This is the spine of an elliptical trainer's frame. It lies between two cross feet whose facing sides are 190 mm behind and 790 mm ahead of the crank axis, and a 3 mm plate, which must stay clear of those feet, will be welded over each end. Plates carrying the crank upright and the handle post are welded to its top, 57 mm above the floor. Plastic covers lie against its sides, 25 mm either side of centre, and are held by 4.2 mm tapping screws 37 mm above the floor, at -109, 293, 392, 496 and 697 mm from the crank axis. Cable clips use the same screw on the left side at -70 and 230 mm, and on top at 600 mm. Every step twists the spine by about 115 Nm, then back. It must clear the floor by 10 mm, indoors, with some sweat. We need 4,000 a year.

Reversed twist is the main load, so I want a closed section, and the flat-sided covers and plates ask for a box. Stock tube of 50 x 40 x 2 in S235 fits the 50 mm between the covers and leaves 17 mm under it. Its shear stress is 115,000/(2 x 48 x 38 x 2) = 16 MPa. That holds only while the ends stay square, which the end plates see to.

The tube is sawn to 968 mm, from -184 to 784 mm. That is 6 mm short of each cross foot: 3 mm for the end plate and 3 mm clear.

Thirteen holes of 3.3 mm take the tapping screws: five on each side for the covers, two on the left and one on top for the clips. Each goes through one wall only. They are drilled in a jig before welding, and the frame is powder-coated afterwards.

The part in FreeCAD (millimetres):

```python
"""Base tube. z runs forward from the crank axis, x to the left and y up from the tube's middle, 37 mm above the floor."""

import FreeCAD as App
import Part
from FreeCAD import Vector

X, Y, Z = Vector(1, 0, 0), Vector(0, 1, 0), Vector(0, 0, 1)
PILOT = 3.3

REAR_X = -230
FRONT_X = 830
BASE_W = 50
BASE_H = 40
WALL = 2
CORNER_R = 4
BASE_END = 46
MAIN_SCREWS_X, FRONT_SCREWS_X = (-109, 293, 392), (496, 697)
SIDE_CLIPS_X, TOP_CLIP_X = (-70, 230), 600  # for the harness along the base tube


def radial(way, zs, r, d, depth=8):
    """Holes through the wall of a tube that lies along z."""
    return [Part.makeCylinder(d / 2, depth, way * r + Z * z, way * -1) for z in zs]


def rounded_bar(w, h, r):
    """Bar along z from start to end, with its long edges rounded."""
    bar = Part.makeBox(w, h, end - start, Vector(-w / 2, -h / 2, start))
    return bar.makeFillet(r, [e for e in bar.Edges if e.BoundBox.ZLength > 1])


start, end = REAR_X + BASE_END, FRONT_X - BASE_END

bore = rounded_bar(BASE_W - 2 * WALL, BASE_H - 2 * WALL, CORNER_R - WALL)

holes = (
    radial(X * -1, MAIN_SCREWS_X + FRONT_SCREWS_X, BASE_W / 2, PILOT)
    + radial(X, MAIN_SCREWS_X + FRONT_SCREWS_X + SIDE_CLIPS_X, BASE_W / 2, PILOT)
    + radial(Y, [TOP_CLIP_X], BASE_H / 2, PILOT)
)

result = rounded_bar(BASE_W, BASE_H, CORNER_R).cut(bore).cut(holes)
Part.show(result)
```
